On each end of an outdoor switchgear box, a swinging hand grip of 7 mm round rod turns in two bearings fixed to a flat, painted 4 mm steel plate, and this part is one of those bearings. The rod's axis runs parallel to the plate, 4 mm off its face, with about 22 mm of straight rod to hold at each side; the grip must swing freely through about 150° and never come out, while a fitter who steadies the hanging machine pulls it with up to 400 N, half of that on each bearing, in any direction away from the plate. It stays outdoors for decades, and 2400 are needed a year.

The plate itself can be half of the bearing, so the part only has to bridge the rod. I make it a saddle of 2 mm S235, laser cut and formed over a mandrel, then welded to the plate along both feet and powder coated with it.

Inside it is 8 mm wide and 8 mm high. The 7 mm rod then has 0.5 mm of room on every side, enough for paint and loose enough to turn. The inner corners have a 2.5 mm radius, which stays clear of the rod.

The grip's ends point outward and can't be threaded in later, so the saddle has to be welded over the rod, and powder doesn't reach into a gap of 0.5 mm. Left bare, the steel in there would rust until the grip seizes. So before welding, rod, plate and saddle get a zinc-rich weld-through primer where they face each other. After the oven, the grip is swung once to break the powder's skin at the saddle's ends, and the gap is filled with corrosion-protection wax. The wax also covers the places where the weld has burnt the primer off, and is renewed when the machine is serviced.

It is 26 mm long, so the 22 mm of straight rod lies wholly inside and can't tilt out. With 200 N in the middle of the roof, and only 10 mm of the length carrying, bending is 200 × 10/4 = 500 N mm on 6.7 mm³, or 75 MPa.

The part in CadQuery (millimetres):

```python
"""Bail lug."""

import cadquery as cq

BAIL_WIRE = 7
BAIL_OUT = 4
BAIL_LUG_L = 26
BAIL_LUG_T = 2
BEND_RADIUS = 2.5  # inside the bend

# the middle line of the sheet
side, top = BAIL_WIRE / 2 + 1.5, BAIL_OUT + BAIL_WIRE / 2 + 1.5

# primed before the lug is welded over the rod, filled with wax after powder coating
inside = (
    cq.Workplane("XY")
    .box(BAIL_LUG_L, 2 * side - BAIL_LUG_T, top - BAIL_LUG_T / 2, centered=(True, True, False))
    .edges("|X and >Z")
    .fillet(BEND_RADIUS)
)

lug = (
    cq.Workplane("XY")
    .box(BAIL_LUG_L, 2 * side + BAIL_LUG_T, top + BAIL_LUG_T / 2, centered=(True, True, False))
    .edges("|X and >Z")
    .fillet(BEND_RADIUS + BAIL_LUG_T)
    .cut(inside)
)

result = lug
```
